The fur face of a plush toy head needs reinforcing from behind, where two hard eyes and a hard nose pass through it. One per toy, 30,000 a year.

Datum: the nose's centre; x sideways.

- Eye centres at x ±28 mm, level with the nose and 10 mm further back, their axes turned 24° outward and 5° up. The fur is 2 mm thick, flat round each eye and curved between them.
- Each eye has a 33.3 mm skirt and a 35 mm bead. The bead clamps fur and reinforcement into a gap of 2.6 mm.
- Behind each eye is a flat hard seat of 41 mm diameter, to which the reinforcement is bonded.
- A lining is stitched on outside each seat and needs at least 3 mm.
- The nose post is 4.8 mm thick at the fur. A 12 mm washer behind carries its pull of 90 N.
- Cut edges must not fray or stretch.

Knitted fur stretches, so an eye or nose could work out of its hole. A 1 mm non-woven neither stretches nor frays, and it makes the clamped stack 3 mm, which the bead squeezes by 0.4 mm. It is cut to outline and shaped over a pad to the curve of the face.

One piece serves all three openings. Each eye gets a closed ring of 48 mm outside and 33.5 mm inside: 3.75 mm of its width is glued to the seat, and 3.5 mm outside that takes the lining's stitches. A bridge 18 mm high joins the rings behind the nose, with 3 mm to spare above and below the washer. Round its 4.8 mm hole, the washer bears on about 90 mm², so 90 N gives 1 MPa.

The part in CadQuery (millimetres):

```python
"""Face backing. Two closed rings and a bridge that neither stretch nor fray. They are fused and stitched to the fur, glued to the eye sockets
and trapped under the rims; the nose's washer bears on the bridge.
The origin is in the middle of the head's underside, with z up and the face toward -y; the brief's datum, the nose's centre, is at NOSE_AT."""

import math
import cadquery as cq

FUR = 2  # knit backing with its pile laid flat; single hairs are left off
HEAD_PLAN = [(0, 96), (38, 89), (71, 68), (93, 36), (100, 0), (95, -33), (83, -57.2), (68, -70.4), (43, -85.8), (18, -97), (0, -100)]  # right half, from back to front
HEAD_ROWS = [(32, 25, 0), (43, 35, 2), (54, 45, 9), (61, 52, 19), (65, 55, 29), (66, 55.5, 40), (65, 54.5, 52), (60, 52, 63), (51, 46, 73), (40, 37, 82), (27, 25, 90), (14, 13, 94), (3, 3, 95)]
SEAM_Y = -14  # the head seam, between the face and the rear panels
BACKING, BACKING_R, BRIDGE_H = 1, 24, 18  # non-woven behind both eyes and the nose
EYE_AT, EYE_SPLAY, EYE_TILT = (28, -45.7, 46), 24, 5
FLAT_R, FLAT_FADES_R = 19, 33  # the cloth is drawn flat round each rim
SKIRT_D = 33.3
SEAT = -FUR - BACKING  # face of the core's eye socket
NOSE_AT = (0, -55.7, 46)
POST_ROOT_D = 4.8
PLAY = 0.1
FAR = 80  # beyond every piece


def both_sides(half):
    return half + [(-a, b) for a, b in half[-2:0:-1]]


def cushion(outline, rows, inset=0, steps=24, spokes=36, drawn=cq.Vector):
    """A smooth closed body: the outline scaled to each row and lofted, drawn in by inset square to its surface.
    drawn: where a point of its surface is pulled to."""
    around = cq.Edge.makeSpline([cq.Vector(*p) for p in outline], periodic=True)
    along = cq.Edge.makeSpline([cq.Vector(*r) for r in rows])
    plan = [around.positionAt(k / spokes) for k in range(spokes)]
    levels = [along.positionAt(k / steps) for k in range(steps + 1)]
    net = [[drawn(p.x * r.x / 100, p.y * r.y / 100, r.z) for p in plan] for r in levels]
    hand = math.copysign(1, plan[0].cross(plan[1]).z)

    def normal(i, j):
        if i in (0, steps):
            return cq.Vector(0, 0, 1 if i else -1)
        return (net[i][(j + 1) % spokes] - net[i][j - 1]).cross(net[i + 1][j] - net[i - 1][j]).normalized() * hand

    rings = [[p - normal(i, j) * inset for j, p in enumerate(ring)] for i, ring in enumerate(net)]
    parameters = [float(k) for k in range(spokes + 1)]
    return cq.Solid.makeLoft(
        [cq.Wire.assembleEdges([cq.Edge.makeSpline(ring, periodic=True, parameters=parameters)]) for ring in rings]
    )


def drawn_flat(x, y, z):
    """The rims pull the face flat onto the eye sockets."""
    point = cq.Vector(x, y, z)
    for side in (-1, 1):
        plane = eye(side)
        u, v, level = plane.toLocalCoords(cq.Vector(x, y, z)).toTuple()
        share = min(max((FLAT_FADES_R - math.hypot(u, v)) / (FLAT_FADES_R - FLAT_R), 0), 1) * (y < SEAM_Y)
        point = point - plane.zDir * (level * share * share * (3 - 2 * share))
    return point


def head(inset=0):
    return cushion(both_sides(HEAD_PLAN), HEAD_ROWS, inset, drawn=drawn_flat)


def eye(side, level=0):
    """The plane square to an eye's axis; side is -1 on the left and 1 on the right."""
    splay, tilt = math.radians(EYE_SPLAY), math.radians(EYE_TILT)
    axis = cq.Vector(side * math.sin(splay) * math.cos(tilt), -math.cos(splay) * math.cos(tilt), math.sin(tilt))
    origin = cq.Vector(side * EYE_AT[0], *EYE_AT[1:]) + axis * level
    return cq.Plane(origin, xDir=(math.cos(splay), side * math.sin(splay), 0), normal=axis)


def eye_window(side, radius, level=-FUR / 2):
    """A circle about the eye's axis, carried straight through from the front."""
    circle = cq.Workplane(eye(side, level)).circle(radius).translate((0, -30, 0)).val()
    return cq.Workplane(obj=cq.Solid.extrudeLinear(circle, [], cq.Vector(0, 30 + FAR, 0)))


def bore(diameter, z):
    """A round window in the middle, straight out through the front."""
    return cq.Workplane("XZ", origin=(0, 0, z)).circle(diameter / 2).extrude(FAR)


def bridge():
    return cq.Workplane(origin=(0, -FAR, NOSE_AT[2])).box(
        2 * EYE_AT[0], FAR + SEAM_Y, BRIDGE_H, centered=(True, False, True)
    )


level = SEAT + BACKING / 2
face_side = cq.Workplane(origin=(0, -FAR, -FAR)).box(2 * FAR, FAR + SEAM_Y, 3 * FAR, centered=(True, False, False))
outline = bridge().union(eye_window(-1, BACKING_R, level)).union(eye_window(1, BACKING_R, level))

result = (
    cq.Workplane(obj=head(FUR))
    .cut(cq.Workplane(obj=head(FUR + BACKING)))
    .intersect(face_side)
    .intersect(outline)
    .cut(eye_window(-1, SKIRT_D / 2 + PLAY, level))
    .cut(eye_window(1, SKIRT_D / 2 + PLAY, level))
    .cut(bore(POST_ROOT_D, NOSE_AT[2]))
)
```
